- Closes the rod end of a pneumatic lifting cylinder, guides its rod, and carries its valves.
- Datum: the cylinder's axis at the barrel's upper end; z points up, out of the barrel.
- Barrel bore 125 mm; rod 40 mm. Pressure up to 0.8 MPa.
- Four 14 mm tie rods on a 110 mm square.
- Inside: a bronze bush 46 x 28 mm, a rod seal 40 x 50 x 9.5, and a seal 48 x 58 x 6.5 for the piston's 48 mm cushion nose, 25 mm long. A needle throttles the cushion's air.
- Lock valve: G1/2, on the +x side.
- Two sensing ports: G1/8 on the +y side, at x = 32 and -32, each with its own way to the rod end. The one at x = 32 is for the load interlock alone, a valve that lets the load be released only with the rod end under 0.03 MPa. A line from the one at x = -32 bleeds the rod end.
- Stroke-end valve: G1/4 from above, at x = 20, y = 48; its 8 mm nose stands in a hole through the cover, and the plunger in it meets the piston.
- A plastic rod guard pushes on at the top.
- 200 a year.

Ports on three faces and bores from both ends call for a milled block. Aluminium 6061-T6 cuts fast and keeps the lifted mass down. At 0.8 MPa the air pushes with 11,015 mm² x 0.8 = 8.8 kN, which the four tie rods share.

The block is 140 mm square and 50 mm high. Below it, a 124.8 mm spigot, 12 mm long, centres the barrel and carries an O-ring. The bush seat is cut in the same set-up, so the rod runs true to the bore.

Above, a 62 mm nose, 25 mm high, holds the rod seal, so the tie-rod nuts and the stroke-end valve can sit lower. A groove round it grips the guard.

The cushion's room is 42 mm deep from the spigot's face, with a lip that keeps its seal in. The needle enters between the two sensing ports, and each of these has its own 3 mm hole to the rod end.

The model, in FreeCAD:

```python
"""Head cover."""

import FreeCAD as App
import Part
from FreeCAD import Vector
from math import radians, tan

G18, G14, G12 = (9.728, 0.907), (13.157, 1.337), (20.955, 1.814)  # ISO 228 pipe threads
LEAD_IN = 0.5
CLIP_GROOVE_W = 1.1
BORE = 125
COVER = 140
COVER_R = 12
TIE_SQUARE = 110
HEAD_H = 50
SPIGOT_D = BORE - 0.2
SPIGOT_L = 12
NOSE_D = 62
NOSE_L = 25
ORING_ROOT, ORING_W, ORING_AT = 121, 3.5, 6
CUSHION_BORE = 52
CUSHION_DEPTH = 42
CUSHION_SEAL_OD = 58
CUSHION_SEAL_W = 7
CUSHION_LIP_D = 54
SEAL_LIP = 3
BUSH_OD, BUSH_L, ROD_SEAL_OD, ROD_SEAL_W, ROD_LIP_D, ROD_CLEAR = 46, 28, 50, 10, 45, 41
NOSE_BARB_D, NOSE_BARB_W, NOSE_BARB_Z = 58, 6, 7  # the guard sinks into this groove
PORT_DEPTH = 16
PORT_WAY = 10
HEAD_PORT_Z = 18
BLEED_D, BLEED_AT, NEEDLE_GLAND_D, NEEDLE_GLAND_L, NEEDLE_TAP, NEEDLE_SEAT = 3, 36, 8, 16, 29, 36.5
NEEDLE_MOUTH_D, NEEDLE_MOUTH_L, NEEDLE_GROOVE, NEEDLE_CLIP_AT = 10, 3.5, 10.4, 1  # circlip DIN 472; the O-ring passes its groove untouched
SENSE_X, SENSE_IN, SENSE_TAP = 32, 28, 10  # two taps on the rod end, round the corner from the lock valve: one bleeds it, the other is the interlock's alone
END_VALVE_AT = (20, 48)
END_VALVE_TAP = 12
END_VALVE_HOLE = 8.5
TIE_HOLE = 14.5


def half_section(outside):
    """The section of a round piece; outside is (diameter, z), from the bottom up."""
    outline = [(0, outside[0][1]), *outside, (0, outside[-1][1]), (0, outside[0][1])]
    return Part.Face(Part.makePolygon([Vector(d / 2, 0, z) for d, z in outline]))


def turned(section):
    return Part.makeSolid(section.revolve(Vector(0, 0, 0), Z, 360))


def drilled(diameter, depth, mouth, outward):
    """A round hole sunk from its mouth, against the outward way."""
    return Part.makeCylinder(diameter / 2, depth, mouth, outward * -1)


X, Y, Z = Vector(1, 0, 0), Vector(0, 1, 0), Vector(0, 0, 1)
TIE_RODS = [(i * TIE_SQUARE / 2, j * TIE_SQUARE / 2) for i in (-1, 1) for j in (-1, 1)]


def spigot_section(z, way):
    """Centres the barrel and carries its O-ring; it stands on z and points up (1) or down (-1)."""
    steps = [(SPIGOT_D, 0), (SPIGOT_D, ORING_AT - ORING_W / 2), (ORING_ROOT, ORING_AT - ORING_W / 2), (ORING_ROOT, ORING_AT + ORING_W / 2),
             (SPIGOT_D, ORING_AT + ORING_W / 2), (SPIGOT_D, SPIGOT_L - 1), (SPIGOT_D - 2, SPIGOT_L)]
    return half_section([(d, z + way * h) for d, h in steps][::way])


def cushion_section(z, way):
    """The room for a cushion nose and its seal, sunk from the spigot's face at z."""
    steps = [(CUSHION_BORE, CUSHION_DEPTH), (CUSHION_BORE, SEAL_LIP + CUSHION_SEAL_W), (CUSHION_SEAL_OD, SEAL_LIP + CUSHION_SEAL_W), (CUSHION_SEAL_OD, SEAL_LIP),
             (CUSHION_LIP_D, SEAL_LIP), (CUSHION_LIP_D, LEAD_IN), (CUSHION_LIP_D + 1, 0)]
    return half_section([(d, z - way * h) for d, h in steps][::way])


NEEDLE_CONE, NEEDLE_DRILLED = LEAD_IN / tan(radians(30)), NEEDLE_SEAT - (5 - BLEED_D) / 2 / tan(radians(59))  # the tap drill's point forms the seat
NEEDLE_WAY = [(BLEED_D, -NEEDLE_SEAT), (5, -NEEDLE_DRILLED), (5, -NEEDLE_TAP), (6, -NEEDLE_TAP), (6, -NEEDLE_GLAND_L),
              (NEEDLE_GLAND_D, -NEEDLE_GLAND_L), (NEEDLE_GLAND_D, -NEEDLE_MOUTH_L - NEEDLE_CONE),
              (NEEDLE_GLAND_D + 2 * LEAD_IN, -NEEDLE_MOUTH_L), (NEEDLE_MOUTH_D, -NEEDLE_MOUTH_L), (NEEDLE_MOUTH_D, -NEEDLE_CLIP_AT - CLIP_GROOVE_W),
              (NEEDLE_GROOVE, -NEEDLE_CLIP_AT - CLIP_GROOVE_W), (NEEDLE_GROOVE, -NEEDLE_CLIP_AT), (NEEDLE_MOUTH_D, -NEEDLE_CLIP_AT), (NEEDLE_MOUTH_D, 0)]


def air_ways(port_z, face_z, way):
    """The G1/2 port on +x, and the bleed that the cushion needle on +y throttles. Run out to its circlip, the needle still has 7 turns in its thread, and its O-ring in the reamed gland."""
    port, needle = Vector(COVER / 2, 0, port_z), Vector(0, COVER / 2, port_z)
    needle_way = turned(half_section(NEEDLE_WAY))
    needle_way.Placement = App.Placement(needle, App.Rotation(Z, Y))
    return [
        drilled(G12[0], PORT_DEPTH, port, X),
        drilled(G12[0] - G12[1], PORT_DEPTH + 4, port, X),
        drilled(PORT_WAY, COVER / 2, port, X),
        needle_way,
        drilled(BLEED_D, COVER / 2, needle, Y),
        drilled(BLEED_D, abs(face_z - port_z), Vector(0, BLEED_AT, face_z), Z * way),
    ]


BUSH_Z, NOSE_TOP = CUSHION_DEPTH - SPIGOT_L, HEAD_H + NOSE_L
ROD_SEAL_TOP = NOSE_TOP - SEAL_LIP
GLAND = [(BUSH_OD, BUSH_Z), (BUSH_OD, BUSH_Z + BUSH_L), (ROD_CLEAR, BUSH_Z + BUSH_L), (ROD_CLEAR, ROD_SEAL_TOP - ROD_SEAL_W), (ROD_SEAL_OD, ROD_SEAL_TOP - ROD_SEAL_W),
         (ROD_SEAL_OD, ROD_SEAL_TOP), (ROD_LIP_D, ROD_SEAL_TOP), (ROD_LIP_D, NOSE_TOP - LEAD_IN), (ROD_LIP_D + 1, NOSE_TOP)]
NOSE = [(NOSE_D, HEAD_H), *[(d, HEAD_H + NOSE_BARB_Z + s * NOSE_BARB_W / 2) for d, s in ((NOSE_D, -1), (NOSE_BARB_D, -1), (NOSE_BARB_D, 1), (NOSE_D, 1))],
        (NOSE_D, NOSE_TOP - 1), (NOSE_D - 2, NOSE_TOP)]
SENSE_TAPS = [(Vector(s * SENSE_X, COVER / 2, HEAD_PORT_Z), Y) for s in (-1, 1)]  # mouth and outward way

part = Part.makeBox(COVER, COVER, HEAD_H, Vector(-COVER / 2, -COVER / 2, 0))
part = part.makeFillet(COVER_R, [e for e in part.Edges if e.BoundBox.ZLength > HEAD_H / 2])
for x, y in TIE_RODS:
    part = part.cut(drilled(TIE_HOLE, HEAD_H, Vector(x, y, HEAD_H), Z))
part = part.fuse(turned(spigot_section(0, -1))).removeSplitter()
part = part.fuse(turned(half_section(NOSE))).removeSplitter()

cuts = [turned(cushion_section(-SPIGOT_L, -1)), turned(half_section(GLAND))]
cuts += air_ways(HEAD_PORT_Z, -SPIGOT_L, -1)
for mouth, outward in SENSE_TAPS:  # G1/8, each open to the rod end by its own hole
    cuts += [
        drilled(G18[0], SENSE_TAP, mouth, outward),
        drilled(G18[0] - G18[1], SENSE_TAP + 3, mouth, outward),
        drilled(BLEED_D, SENSE_IN + BLEED_D, mouth, outward),
        drilled(BLEED_D, HEAD_PORT_Z + SPIGOT_L, mouth - outward * SENSE_IN, Z),
    ]
end_valve = Vector(*END_VALVE_AT, HEAD_H)  # G1/4, for the stroke-end valve
cuts += [
    drilled(G14[0], END_VALVE_TAP, end_valve, Z),
    drilled(G14[0] - G14[1], END_VALVE_TAP + 4, end_valve, Z),
    drilled(END_VALVE_HOLE, HEAD_H + SPIGOT_L, end_valve, Z),
]
for tool in cuts:
    part = part.cut(tool)

result = part.removeSplitter()
Part.show(result)
```
